We need the shaft that takes a gear motor's torque out through the wall of a pool robot's hull to a belt pulley. Positions run along its axis from the robot's centre plane.

- Gear motor: 99.5 to 139.5, with a hollow output of 10 mm whose flat lies 4.03 mm from the axis, and which is opened to a round 10.4 mm for the last 1.5 mm at each end. It hangs on this shaft.
- Two 6001 bearings (12 × 28 × 8) at 144 and 154, with a 2 mm ring between their outer races.
- Two rubber pressure seals for a 12 mm shaft, from 163 to 175, with pool water outside.
- Pulley hub: steel, 176.5 to 192.5, bore 10 mm with two flats 8 mm apart, drawn on by an M5 end screw.

The outer bearing has to pass over the seals' running surface. Peak torque is 6 N m at up to 75 rpm, in both directions. The belt pulls with 188 N at 184. The seals must last in gritty water. Yearly need: 2,000.

Water reaches the outer end, so the shaft is 316, turned from both ends from 15.9 mm bar. A 2 mm collar of the full bar is left between the bearings, and each is pressed against it from its own side.

Bare 316 would soon be grooved by grit under the seals' lips. That land is ground to 11.92 mm and hard-chromed by 0.025 a side. At 11.97 mm it still lets the bearing pass to its 12.01 mm journal.

Inside, a 9.96 mm stub with one flat enters the gear motor. Outside, two flats 7.9 mm apart drive the hub. This stub is 15.7 mm long in a 16 mm hub, so the M5 screw clamps the hub against the shoulder and not the stub's end.

The weakest section is at those flats, round the tapped hole. Taken as a 7.9 mm round with a 5 mm bore, it sees 74 MPa in shear at 6 N m, which 316 stands.

The part in build123d (millimetres):

```python
"""Drive shaft."""

from build123d import *

DRAFT = 1
TEETH_X = (175.5, 192.5)
BEARING_W = 8
JOURNAL_D = 12.01
GEARBOX_X = 139.5
DRIVE_BEARINGS_X = (144, 154)
SHAFT_D, LAND_D, STUB_D, STUB_FLAT, STUB_X = 12, 11.92, 10, 4, 106  # the seals' land is 11.97 over its hard chrome, so that the bearing passes over it
HUB_FLATS = 8
HUB_PLAY = 0.1
DRIVE_HUB_L = 16


def rectangle(u0, u1, v0, v1):
    return [(u0, v0), (u1, v0), (u1, v1), (u0, v1)]


def outline(points, radius=0, grow=0):
    """A polygon with round corners, grown outward."""
    with BuildSketch() as sketch:
        Polygon(*points, align=None)
        if radius:
            fillet(sketch.vertices(), radius)
        if grow:
            offset(amount=grow, kind=Kind.INTERSECTION)
    return sketch.sketch


def drafted(section, start, end, draft=DRAFT, plane=Plane.XY):
    """The section at start, narrowing by its draft on the way to end, along the plane's normal."""
    face = section.face() if end > start else section.face().mirror(Plane.XZ)
    face = face if face.normal_at().Z > 0 else -face
    reach = Vector(0, 0, abs(end - start))
    solid = Solid.extrude_taper(face, reach, draft) if draft else Solid.extrude(face, reach)
    return solid.moved(plane.location * Pos(0, 0, start) * Rot(0 if end > start else 180, 0, 0))


def turned(profile):
    """The (r, z) profile revolved about Z."""
    with BuildPart() as solid:
        with BuildSketch(Plane.XZ):
            Polygon(*profile, align=None)
        revolve(axis=Axis.Z)
    return solid.part


HUB_X = TEETH_X[1] - DRIVE_HUB_L
SHAFT_BAR, END_TAP, STUB_L, UNDERCUT = 15.875, 14, DRIVE_HUB_L - 0.3, (9.5, 1.1)
COLLAR_R, STUB_R, HUB_FLAT = SHAFT_BAR / 2, STUB_D / 2 - 0.02, (HUB_FLATS - HUB_PLAY) / 2


def flat_cut(flat, z0, z1):
    return drafted(outline(rectangle(flat, SHAFT_D, -SHAFT_D, SHAFT_D)), z0, z1, 0)


def hub_end(shoulder, way, journal):
    """From the outer bearing's journal out: the seals' land, and the tapped stub that takes the pulley's hub."""
    at = lambda z: shoulder + way * z
    land, (neck, width) = LAND_D / 2, UNDERCUT
    return [(JOURNAL_D / 2, journal), (land, journal + way * 0.5), (land, at(-1)), (land - 0.27, shoulder), (neck / 2, shoulder), (neck / 2, at(width)), (STUB_R, at(width)),
            (STUB_R, at(STUB_L - 1)), (STUB_R - 1, at(STUB_L)), (2.5, at(STUB_L)), (2.5, at(STUB_L - END_TAP)), (0, at(STUB_L - END_TAP))]


def hub_flats(shoulder, way):
    return [Rot(0, 0, a) * flat_cut(HUB_FLAT, shoulder, shoulder + way * STUB_L) for a in (0, 180)]


r, (inner, outer) = JOURNAL_D / 2, DRIVE_BEARINGS_X
with BuildPart() as shaft:
    add(turned([(0, STUB_X), (STUB_R - 1, STUB_X), (STUB_R, STUB_X + 1), (STUB_R, GEARBOX_X), (r - 0.3, GEARBOX_X), (r, GEARBOX_X + 1), (r, inner + BEARING_W), (COLLAR_R, inner + BEARING_W),
                (COLLAR_R, outer), (r, outer), *hub_end(HUB_X, 1, outer + BEARING_W)]))
    add([flat_cut(STUB_FLAT, STUB_X, GEARBOX_X - 1), *hub_flats(HUB_X, 1)], mode=Mode.SUBTRACT)

result = shaft.part
```
